Design the door under a toy aircraft's battery bay, 100,000 a year. A parent opens it with a screwdriver; a child must not, and its screw may never come loose from it. It has to stand a 50 N pull.

Datum: the bay's middle, level with the top of its rear ledge; x forward, z up. The bay's upper half ends at z = 5.5 and is 43.2 x 21.2 mm inside. The ledge is 1.3 mm thick. Its front is at x = -19.2 and leans forward 3.5° toward the top. Behind it are three pockets, 6.2 wide at 7.2 pitch and 2.4 deep. An M2 insert sits at x = 21.7, 0.8 mm above a boss face at z = 5.5.

The pack, 26.5 x 20 mm, is centred at x = -5 with its underside at z = 2.2, and a cushion 10 mm long goes under it. Plug and socket, 6.4 x 3.4 mm in section, lie across the door at x = 13.5. The pack gets warm.

A flat lid would bend too easily under 50 N, so the door is a tray. Its 1.1 mm floor and walls reach up to the bay's rim and carry the pull to both ends. I injection mould it in ABS, parted at the inner face; I expect it to bow about 0.6 mm, which is to be tested.

At the rear three tabs, 5.6 x 1.5 mm, reach 2.2 mm over the ledge. If they took all 50 N at their tips, each would see 16.7 × 2.5/2.1 = 20 MPa. The door hooks in there and swings shut.

In front I use an M2 x 10 screw necked to 1.45 mm. Its thread is driven once through a 1.7 mm hole and then backs into a wider bore in the boss, so it stays with the door. Two lugs at the front wall enter the bay and bring the screw over its insert, but only lengthwise. With these alone the door can slant in its play until the screw stands about 1 mm off and misses the insert. So each side wall has such a lug on its rib too, centred at x = 19.5 and y = ±9.9. It leaves 0.15 mm to the bay's wall, and keeps the screw within 0.2 mm sideways.

Cross ribs, 1.5 mm high, locate cushion and plug. Eight vents of 1.6 mm let heat out and keep fingernails out.

The part in FreeCAD (millimetres):

```python
"""Battery door. The lower half of the bay. Its walls carry a pull to the screw's boss in front and to three tabs at the rear. The brief's datum, the top of the ledge, lies at z = DOOR_Z here."""

import math

import FreeCAD as App
import Part
from FreeCAD import Vector

DRAFT = 1
SEAM_Z = 23
BAY_L = 43.2
BAY_W = 21.2
BAY_RIM_Z = 17.5
DOOR_Z = 12
DOOR_T = 1.1
DOOR_RIBS, DOOR_RIB_H = (-11, 1, 9.6, 17.4), 1.5
LEDGE_L = 2.4
LEDGE_LEAN = 3.5
POCKET_W = 6.2
POCKET_PITCH = 7.2
DOOR_PLAY = 0.3
LEDGE_X = LEDGE_L - BAY_L / 2
DOOR_SCREW_AT = (21.7, 0)
SIDE_LUG_X = 19.5
BATTERY_X = -5
DOOR_VENT_D, DOOR_VENT_PITCH = 1.6, 6
CAPTIVE_HOLE_D, CAPTIVE_HOLE_L, CAPTIVE_CLEAR_D = 1.7, 1.3, 2.4  # the thread is driven once through the narrow hole, and then cannot fall back
CAPTIVE_BOSS_D, CAPTIVE_BOSS_H = 4.6, BAY_RIM_Z - DOOR_Z + DOOR_T


def rectangle(length, width, radius, z, at):
    """The outline of a rectangle centred on at, with round corners unless radius is 0."""
    a, b = length / 2 - radius, width / 2 - radius
    centres = [Vector(at[0] + x, at[1] + y, z) for x, y in ((a, b), (-a, b), (-a, -b), (a, -b))]
    if radius == 0:
        return Part.makePolygon(centres + centres[:1])
    arcs = [Part.makeCircle(radius, c, Vector(0, 0, 1), 90 * i, 90 * i + 90) for i, c in enumerate(centres)]
    edges = []
    for i, arc in enumerate(arcs):
        before = arcs[i - 1]
        edges.append(Part.makeLine(before.valueAt(before.LastParameter), arc.valueAt(arc.FirstParameter)))
        edges.append(arc)
    return Part.Wire(edges)


def drafted_block(length, width, radius, z0, z1, at=(0, 0), angle=DRAFT):
    """A block that has its full size at z0 and narrows toward z1."""
    inset = abs(z1 - z0) * math.tan(math.radians(angle))
    return Part.makeLoft([
        rectangle(length, width, radius, z0, at),
        rectangle(length - 2 * inset, width - 2 * inset, max(radius - inset, 0), z1, at),
    ], True, True)


def drafted_pin(d, z0, z1, at=(0, 0), angle=DRAFT):
    """A round pin of diameter d at z0 that narrows toward z1."""
    height = abs(z1 - z0)
    return Part.makeCone(d / 2, d / 2 - height * math.tan(math.radians(angle)), height,
                         Vector(at[0], at[1], z0), Vector(0, 0, 1 if z1 > z0 else -1))


def both_sides(x, y):
    return [(x, y), (x, -y)]


def behind_ledge(play=0.0):
    """All that lies behind the ledge's front, which leans forward toward the top and so leads the pack in."""
    room = Part.makeBox(BAY_W, 2 * BAY_W, 2 * SEAM_Z, Vector(-BAY_W, -BAY_W, -SEAM_Z))
    room.Placement = App.Placement(Vector(LEDGE_X + play, 0, DOOR_Z), App.Rotation(Vector(0, 1, 0), LEDGE_LEAN))
    return room


def captive_bore(at, face):
    """From a cover's outer face through its boss: the narrow hole round the screw's neck, and the room into which its thread backs."""
    hole = Part.makeCylinder(CAPTIVE_HOLE_D / 2, CAPTIVE_HOLE_L, Vector(at[0], at[1], face))
    return hole.fuse(drafted_pin(CAPTIVE_CLEAR_D + 0.1, face + CAPTIVE_BOSS_H, face + CAPTIVE_HOLE_L, at, 0.6))


length, width, face = BAY_L + 2 * DOOR_T, BAY_W + 2 * DOOR_T, DOOR_Z - DOOR_T
rear = LEDGE_X + DOOR_PLAY

door = drafted_block(length, width, 1.6, DOOR_Z, BAY_RIM_Z, angle=0.6)
door = door.cut(drafted_block(BAY_L, BAY_W, 0.7, BAY_RIM_Z, DOOR_Z, angle=0.6))
floor = drafted_block(length, width, 1.6, DOOR_Z, face)

# cross ribs: the cushion lies between the first two, plug and socket between the last two
rib_w = BAY_W + DOOR_T
ribs = [Part.makeBox(DOOR_T, rib_w, DOOR_RIB_H, Vector(x - DOOR_T / 2, -rib_w / 2, DOOR_Z)) for x in DOOR_RIBS]
# the rib that carries the tabs
ribs.append(Part.makeBox(1.5 * DOOR_T, rib_w, DOOR_RIB_H, Vector(rear, -rib_w / 2, DOOR_Z)))
door = door.multiFuse([floor] + ribs).removeSplitter()

door = door.cut(Part.makeBox(length, 2 * width, 2 * SEAM_Z, Vector(rear - length, -width, -SEAM_Z)))
door = door.cut(behind_ledge(DOOR_PLAY))

tab_l, tab_w = LEDGE_L + DOOR_PLAY, POCKET_W - 2 * DOOR_PLAY
tabs = [Part.makeBox(tab_l, tab_w, DOOR_RIB_H, Vector(rear + 0.2 - tab_l, y - tab_w / 2, DOOR_Z))
        for y in (-POCKET_PITCH, 0, POCKET_PITCH)]

# two ribs of the front wall and one of each side wall end in lugs, which enter the bay and bring the screw over its insert
lugs = []
for at in both_sides(BAY_L / 2 - 0.4, POCKET_PITCH):
    lugs.append(drafted_block(1.9, 1.3, 0, DOOR_Z, BAY_RIM_Z, at, 0.6))
for at in both_sides(SIDE_LUG_X, BAY_W / 2 - 0.4):
    lugs.append(drafted_block(1.3, 1.9, 0, DOOR_Z, BAY_RIM_Z, at, 0.6))
for at in both_sides(BAY_L / 2 - 0.7, POCKET_PITCH) + both_sides(SIDE_LUG_X, BAY_W / 2 - 0.7):
    lugs.append(drafted_block(1.1, 1.1, 0, BAY_RIM_Z, BAY_RIM_Z + 1, at, 3))

boss = [drafted_pin(CAPTIVE_BOSS_D, DOOR_Z, end, DOOR_SCREW_AT, 0.6) for end in (BAY_RIM_Z, face)]
door = door.multiFuse(tabs + lugs + boss).removeSplitter()
door = door.cut(captive_bore(DOOR_SCREW_AT, face))

# vents, too small for a fingernail
vents = [Part.makeCylinder(DOOR_VENT_D / 2, DOOR_T, Vector(BATTERY_X + i * DOOR_VENT_PITCH, y, face))
         for i in (-1.5, -0.5, 0.5, 1.5) for y in (-(BAY_W - 4) / 2, (BAY_W - 4) / 2)]
door = door.cut(Part.makeCompound(vents))

result = door.removeSplitter()
Part.show(result)
```
